Design the last gear of a steering drive. It walks round a fixed toothed ring and swings the whole wheel unit.

Ring: 110 external teeth, module 1.5, 20°, at a centre distance of 109.5 mm. Shaft: 14.03 mm ground, 8.5 mm long above its shoulder, with a 5 mm key standing 2 mm proud. From that shoulder, the ring's teeth run from 1 to 13 mm up, and there is free height to 15 mm.

Peak torque is 26 N m, reversing many times an hour at up to 30 rpm. Play on the shaft would show as steering play. The gear goes on last, from above, with the gearbox already in place. The teeth run open, greased, in indoor dust. 600 a year.

The centre distance fixes the teeth: 2 × 109.5 / 1.5 − 110 = 36. Each tooth is 0.1 mm thin for backlash.

The gear is 8.5 mm high, as long as its seat, so 7.5 mm of it meshes. At 26 N m the tooth force is 970 N, and the bending stress about 970 / (7.5 × 1.5 × 0.38) = 227 MPa. With reversals and dust, that calls for hardened 42CrMo4. It is turned, hobbed, broached and hardened, then the bore is ground; blackening protects the open teeth.

A key alone would rattle loose in reversal. The bore is ground to 14.00 mm, 0.03 under the shaft, and the gear is heated to 250 °C and dropped on. The fit presses with about 200 MPa. At a friction of 0.12 it holds some 54 N m, twice the peak. The key is then a reserve, and its keyway clears it by 0.3 mm on top.

CAD program (CadQuery, mm):

```python
"""Pinion."""

from math import acos, cos, degrees, pi, radians, sin, tan
import cadquery as cq

PRESSURE_ANGLE = 20
MODULE = 1.5
TEETH = 36
BACKLASH = 0.1  # taken off each tooth's thickness
PITCH_R = MODULE * TEETH / 2
TIP_D = MODULE * (TEETH + 2)
PINION_KEY = (5, 12, 3, 2.3)
Z_PINION = 171.5
Z_PINION_TOP = 180
OUTPUT_D = 14  # shrunk on at 250 C; the fit alone holds twice the peak torque
EDGE = 0.3  # lead-in chamfer on every outer corner

length = Z_PINION_TOP - Z_PINION


def polar(r, angle):
    return r * cos(radians(angle)), r * sin(radians(angle))


def flank(count=3):
    """(radius, half angle of the tooth) from root to tip."""
    alpha = radians(PRESSURE_ANGLE)
    base = PITCH_R * cos(alpha)
    low, high = PITCH_R - 1.25 * MODULE, PITCH_R + MODULE
    half = (pi * MODULE / 2 - BACKLASH) / (2 * PITCH_R) + tan(alpha) - alpha
    radii = [base + (high - base) * (k / (count - 1)) ** 1.3 for k in range(count)]
    curve = [(x, degrees(half - tan(acos(base / x)) + acos(base / x))) for x in radii]
    return [(low, curve[0][1])] + curve


def gear_outline(sketch):
    """Involute teeth, one of them on +x."""
    side, step = flank(), 360 / TEETH
    for k in range(TEETH):
        root, start, middle, tip = [polar(r, k * step - a) for r, a in side]
        sketch = sketch.moveTo(*root) if k == 0 else sketch.lineTo(*root)
        sketch = sketch.lineTo(*start).threePointArc(middle, tip)
        root, start, middle, tip = [polar(r, k * step + a) for r, a in side]
        sketch = sketch.lineTo(*tip).threePointArc(middle, start).lineTo(*root)
    return sketch.close()


blank = (
    cq.Workplane("XY")
    .circle(TIP_D / 2)
    .circle(OUTPUT_D / 2)
    .extrude(length)
    .edges("%CIRCLE")
    .chamfer(EDGE)
)

tooth_gaps = gear_outline(cq.Workplane("XY").circle(TIP_D / 2 + 1)).extrude(length)

hub_keyway = cq.Workplane("XY").box(
    OUTPUT_D / 2 + PINION_KEY[3], PINION_KEY[0], length, centered=(False, True, False)
)

result = blank.cut(tooth_gaps).cut(hub_keyway)
```
